Please design the axle on which a robot's head nods. Positions are along it, from its middle.

It runs in two ball bearings, 8 x 16 x 5, whose outer faces are at ±54. Outside each sits a hub, from 54 to 70, that carries the head. The head's side plates, at 70.2 to 72.2, are lowered onto the axle's ends, which should locate them. Between the bearings it carries a balance lever, from -48 to -40, and a belt pulley whose hub runs from 26.5 to 34.5. All four pieces have 8 mm bores, must turn with the axle without slip, and can be drilled to suit.

The belt brings up to 4.5 N m, and then pulls the axle down with about 157 N at 40. A sideways 200 N shove on the head, 81 mm above the axle, bends it with about 2 N m at the lever. The right bearing and the hubs go on after the axle is in place.

Everything on this axle has the same bore and some of it is fitted last, so the axle must be one diameter from end to end. I use ground O1 bar, 8 mm h6, which already fits the bearings. Turning only cuts it to 148 mm and chamfers the ends. They stand 1.8 mm beyond the head's plates and so locate them.

Set screws would slip in time under a nodding load. Four 3 mm cross holes take spring pins instead, at -59.5, -44, 30.5 and 59.5: one in each hub, one in the middle of the lever and one in the middle of the pulley's hub. At 4.5 N m a pin carries about 560 N on each side of the shaft.

The weak section is the hole at the pulley. There the shove bends the axle with 1.33 N m and the belt's pull with 1.42 N m, and 2.75 N m on 18.3 mm³ gives 150 MPa. The belt's torque, 4.5 N m on 68.5 mm³, adds 66 MPa of shear. Together that is about 190 MPa at worst. Soft O1 carries that, and left soft it can be drilled.

CAD program (build123d, mm):

```python
"""Tilt shaft. Ground O1 tool steel, h6, left soft. Hubs, lever and pulley are pinned to it, and its ends pilot the head."""

from build123d import *

CUT = Mode.SUBTRACT
SLAB = 8  # thickness of the balance lever
PULLEY_SET = 4
BELT_Z = 18.6
SERVO_EAR = 2.5
YOKE_X = 49
SERVO_STANDOFF = 25
TILT_BEARING = (8, 16, 5)
HUB_X = 54
HUB_L = 16
HUB_PIN_Z = 5.5
CROSS_PIN = 3
LEVER_X = -48
HEAD_T = 2


def pin(d, depth, above=0.0):
    """The room of a hole that goes depth into a face at z = 0."""
    return Solid.make_cylinder(d / 2, depth + above, Plane.XY.offset(-depth))


def holes(places, d, depth, above=0.0):
    return [(place if isinstance(place, Location) else Pos(*place)) * pin(d, depth, above) for place in places]


TILT_SHAFT_L = 2 * (HUB_X + HUB_L + HEAD_T + 2)
TILT_PULLEY_X = YOKE_X - SERVO_STANDOFF - SERVO_EAR + BELT_Z - 13.6
CROSS_HOLES = (-HUB_X - HUB_PIN_Z, LEVER_X + SLAB / 2, TILT_PULLEY_X + PULLEY_SET, HUB_X + HUB_PIN_Z)

d = TILT_BEARING[0]
with BuildPart() as shaft:
    Cylinder(d / 2, TILT_SHAFT_L, rotation=(0, 90, 0))
    chamfer(shaft.edges().filter_by(GeomType.CIRCLE), 0.5)
    add(holes([(x, 0, d / 2) for x in CROSS_HOLES], CROSS_PIN, d), mode=CUT)

result = shaft.part
```
